On a saltwater fishing reel, this button locks the spool so that the angler can break off a snagged line. Heights run from its seat, the floor of a recess in the aluminium end cover, toward the spool.
- Recess: 14.4 mm wide, 19.1 mm long, round ends. Centred in it is a slot 4.0 mm wide and 8.7 mm long, which goes through to 3.4 mm. The button slides along the slot and must keep it covered at both ends. The recess is open at the locked end: the cover's face slopes away there and meets the floor 7.3 mm from the slot's middle, short of the full 9.55 mm.
- A spring of 1.2 mm wire lies on the cover's inner face, from 3.4 to 4.6 mm, and pinches the part with 9 N a side.
- The spool's collar has notches 4.4 mm wide, from 5.9 to 8.5 mm. Locked, it pushes sideways with 400 N.
- The part must not fall out of the cover.
- Wet thumb, salt spray.
- 6,000 a year.

A thumb knob, a cover for the slot and a locking pin share one axis, so I turn them as one piece from cold-drawn 316 stainless and polish it.

The stem is 3.9 mm, for the 4.0 mm slot, and 8.1 mm long, which leaves 0.4 mm to the notch floor. A skirt 14 mm across and 0.5 mm thick slides in the recess; locked, it overhangs the open end by 2 mm. With the stem hard against one end of the slot, the far end is 6.75 mm away, so the skirt still laps it by 0.25 mm. The 11 mm dome stands 2.8 mm above the skirt for the thumb.

A groove 3.2 mm across, from 4.65 to 5.3 mm, takes a standard clip just above the spring. It is also the weakest place. The notch bears on the stem at about 6.85 mm, so 400 N x 2.2 mm bends the groove with about 270 MPa. Cold-drawn bar yields at 380 MPa. That is enough, with little to spare.

The part in CadQuery (millimetres):

```python
"""Lock button. Z runs toward the spool, from the middle of the spool: the button's seat, the brief's zero, is at Z = -27.4."""

import cadquery as cq

PALM_SEAT = -24
BUTTON_SEAT = -27.4
BUTTON_D = 11
SKIRT_D, SKIRT_Z = 14, BUTTON_SEAT - 0.5  # sunk in the button's recess, its skirt covers the stem's slot from end to end of the travel
LOCK_WIRE = 1.2
LOCK_CLIP = PALM_SEAT + LOCK_WIRE + 0.05
BUTTON_OUT = [(0, -30.7), (2, -30.7), (BUTTON_D / 2, -29.6), (BUTTON_D / 2, SKIRT_Z), (SKIRT_D / 2, SKIRT_Z), (SKIRT_D / 2, BUTTON_SEAT),
              (1.95, BUTTON_SEAT), (1.95, LOCK_CLIP), (1.6, LOCK_CLIP), (1.6, LOCK_CLIP + 0.65), (1.95, LOCK_CLIP + 0.65),
              (1.95, -19.6), (1.65, -19.3)]  # stem

outside = BUTTON_OUT
inside = [(0, BUTTON_OUT[-1][1])]

profile = (
    cq.Sketch()
    .polygon(outside + inside + outside[:1])
    .vertices(cq.selectors.NearestToPointSelector((2, -30.7, 0)))
    .fillet(8)
    .reset()
    .vertices(cq.selectors.NearestToPointSelector((BUTTON_D / 2, -29.6, 0)))
    .fillet(1.2)
    .reset()
)

body = cq.Workplane("XZ").placeSketch(profile).revolve(360, (0, 0, 0), (0, 1, 0))

result = body
```
